A cylindrical ball nut sits in the bore of an aluminium carriage and must not turn with its screw. Origin: on the carriage's flat underside, below the nut's axis, at the middle of the keyway.
- Nut: 28 mm across, axis 17 mm above the origin. Its keyway is 4 wide, 8 long with round ends, 2.2 deep, and runs along the axis.
- Carriage: a slot of the same outline goes from the underside up into the bore, through 3 mm of metal. An M3 thread lies 15 mm to one side of the axis.
- A guide rail, 15 mm wide, passes 7.8 mm below the underside.
- Torque: up to 7.2 Nm when the motor stalls, in both directions.
- Removable from below; 1,500 a year.

The key is one piece, a tongue on a screwed foot, so it can't drop onto the rail. It is milled from C45 bar and blackened.

The tongue is 3.9 mm wide, 0.1 mm less than its slots, and 7.4 mm long with round ends. It stands 5 mm high: 3 mm through the carriage and 2 mm into the keyway, 0.2 mm short of its floor. At 7.2 Nm and a 13 mm lever it carries 554 N. The flat flank in the nut measures about 3.5 x 1.56 mm, so the pressure is about 100 MPa, which C45 takes easily.

The foot is 10 x 23 mm and 2.5 mm thick, which leaves 5.3 mm over the rail. It reaches out to a 3.4 mm hole at 15 mm, where the screw stands beside the nut's bore and its head beside the rail.

CAD program (CadQuery, mm):

```python
"""Nut key."""

import cadquery as cq

EDGE = 0.3  # chamfer round the tongue's top, and the gap at each of its ends
CLEARANCE = {2: 2.4, 3: 3.4, 4: 4.5, 5: 5.5}  # ISO 273, medium
KEY_W = 4
KEY_L = 8
KEY_PLAY = 0.1
KEY_H, KEY_FOOT, KEY_FOOT_T, KEY_FOOT_R, KEY_SCREW_Y = 5, (10, -19, 4), 2.5, 2, -15
SMALL_SCREW = 3


def key_foot():
    length, start, end = KEY_FOOT
    return (
        cq.Workplane("XY", origin=(0, (start + end) / 2, -KEY_FOOT_T))
        .rect(length, end - start)
        .extrude(KEY_FOOT_T)
        .edges("|Z")
        .fillet(KEY_FOOT_R)
        .faces(">Z")
        .workplane(origin=(0, KEY_SCREW_Y, 0))
        .hole(CLEARANCE[SMALL_SCREW])
    )


def key_tongue():
    return (
        cq.Workplane("XY")
        .slot2D(KEY_L - 2 * EDGE, KEY_W - KEY_PLAY)
        .extrude(KEY_H)
        .faces(">Z")
        .edges()
        .chamfer(EDGE)
    )


result = key_foot().union(key_tongue())
```
